What it closes: the back of a robot's elbow, where cables coil round a turning pipe.

- Datum: the elbow's rear face, on the pipe's axis.
- Face: an octagon 160 mm wide and 172 high, with a 148 mm opening.
- Pipe: 42 mm across, ends 6 mm behind the face and turns ±190°. Hoses enter its mouth and must stay reachable.
- A bought rubber grommet seals the pipe; it needs a 48 mm hole in a 3 mm wall.
- The cable coil moves inside the opening and must not work its way into the cover.
- No oil inside; oil mist and knocks outside.
- It comes off for cable work.
- A junction box stands behind the lower half: its lid is 14 mm behind the face and reaches up to 14 mm below the pipe's axis. The hoses cross over this lid to the pipe's mouth, and a sensor cable comes up through it and joins them.
- 3,000 a year.

A light cap with a shaped inside, 3,000 times a year, suits a mould: black ABS, 3 mm thick, with its holes moulded in. ABS takes knocks and needs no paint.

The cap follows the octagon and is 9 mm deep, its sides sloped 6° for the mould. The pipe ends only 6 mm behind the face, so a flat back would bury its mouth. I dish the middle down to a single 3 mm wall on the face. The grommet fits there, and the pipe's end stands 3 mm out of the wall.

Eight ribs, about 2 mm thick, run outward across the hollow and keep the coil from slipping in.

Eight M4 screws hold the cap on the land outside the 148 mm opening. Each sits in a notch where the wall is 3 mm thick and rests on the face, so tightening doesn't bend the cap.

The cap's back stays 5 mm clear of the junction box's lid, but three of the lower screws lie behind that lid. The hoses and the sensor cable hold the lid down, and they run through the cap's hole too. So, with air and power off, the hoses are unplugged at the box, and the cable is freed from its terminals and drawn out of the lid. Then the lid comes off, and a long key reaches the screws through the box's open end.

CAD program (CadQuery, mm):

```python
"""Rear cover. The brief's datum lies at x = 88, y = 0, z = 200; the cap stands out from it toward -x, and z is up."""

import math
import cadquery as cq

ELBOW_RISE = 200
DRAFT = 1.5
CLEAR = {3: 3.4, 4: 4.5, 5: 5.5, 6: 6.6, 8: 9, 10: 11, 12: 13.5, 16: 18}

HEAD_REAR = 88
GROMMET_HOLE = 48
# (y, z) from the J4 axis
REAR_COVER_SCREWS = [(y, z) for y in (-31, 31) for z in (-78, 78)] + [(y, z) for y in (-74, 74) for z in (-33, 33)]

CAP_OUTLINE = [(36, -86), (80, -36), (80, 36), (36, 86), (-36, 86), (-80, 36), (-80, -36), (-36, -86)]
CAP_CORNER = 6
CAP_WALL, CAP_DEPTH, CAP_DISH, CAP_NOTCH = 3, 9, (31, 43), 10
NOTCH_CORNER = 4.5


def section(x):
    """A workplane across the J4 axis, with local x along y and local y along z."""
    return cq.Workplane("YZ", origin=(x, 0, ELBOW_RISE))


def rear_cover_dish(wall=0):
    inner, outer = (r + wall for r in CAP_DISH)
    floor = CAP_WALL - 2 * wall
    top = CAP_DEPTH + 1
    return (
        cq.Workplane("XY", origin=(HEAD_REAR, 0, ELBOW_RISE))
        .polyline([(-floor, 0), (-floor, inner - 2 * wall), (-top, outer + wall), (-top, 0)])
        .close()
        .revolve(360, (0, 0, 0), (1, 0, 0))
    )


def rear_cover_body():
    """A cap with a shallow rim, dished round the guide pipe, and notched for its screws."""
    body = (
        section(HEAD_REAR)
        .polyline(CAP_OUTLINE)
        .close()
        .offset2D(-CAP_CORNER)
        .offset2D(CAP_CORNER)
        .extrude(-CAP_DEPTH, taper=6)
        .faces("<X")
        .edges()
        .fillet(3.5)
    )
    body = body.cut(rear_cover_dish().faces(">X").edges().fillet(4))
    for y, z in REAR_COVER_SCREWS:
        outward_from_axis = cq.Plane(
            origin=(HEAD_REAR - CAP_DEPTH - 1, y, ELBOW_RISE + z), xDir=(0, y, z), normal=(1, 0, 0)
        )
        notch = (
            cq.Workplane(outward_from_axis)
            .center(10 - CAP_NOTCH / 4, 0)
            .rect(20 + CAP_NOTCH / 2 - 2 * NOTCH_CORNER, CAP_NOTCH - 2 * NOTCH_CORNER)
            .offset2D(NOTCH_CORNER)
            .extrude(CAP_DEPTH + 1 - CAP_WALL, taper=3)
        )
        body = body.cut(notch)
    return body


def rear_cover_rooms():  # ribs keep the coiled wrist leads out of the hollow
    hollow = (
        section(HEAD_REAR)
        .polyline(CAP_OUTLINE)
        .close()
        .offset2D(-CAP_CORNER)
        .offset2D(CAP_CORNER - CAP_WALL)
        .extrude(-(CAP_DEPTH - CAP_WALL), taper=6)
        .faces("<X")
        .edges()
        .fillet(1.5)
    )
    hollow = hollow.cut(rear_cover_dish(CAP_WALL))

    height = CAP_DEPTH + 1
    radius = CAP_NOTCH / 2 + 2.5
    for y, z in REAR_COVER_SCREWS:
        boss = cq.Solid.makeCone(
            radius,
            radius - height * math.tan(math.radians(DRAFT)),
            height,
            cq.Vector(HEAD_REAR - CAP_DEPTH, y, ELBOW_RISE + z),
            cq.Vector(1, 0, 0),
        )
        hollow = hollow.cut(cq.Workplane(obj=boss))

    ribs = section(HEAD_REAR - CAP_DEPTH).polarArray(60, 0, 360, 8).rect(70, 2.2).extrude(height, taper=DRAFT)
    return hollow.cut(ribs)


cover = (
    rear_cover_body()
    .cut(rear_cover_rooms())
    .copyWorkplane(section(HEAD_REAR))
    .pushPoints([(0, 0)])
    .hole(GROMMET_HOLE)
    .pushPoints(REAR_COVER_SCREWS)
    .hole(CLEAR[4])
)

result = cover
```
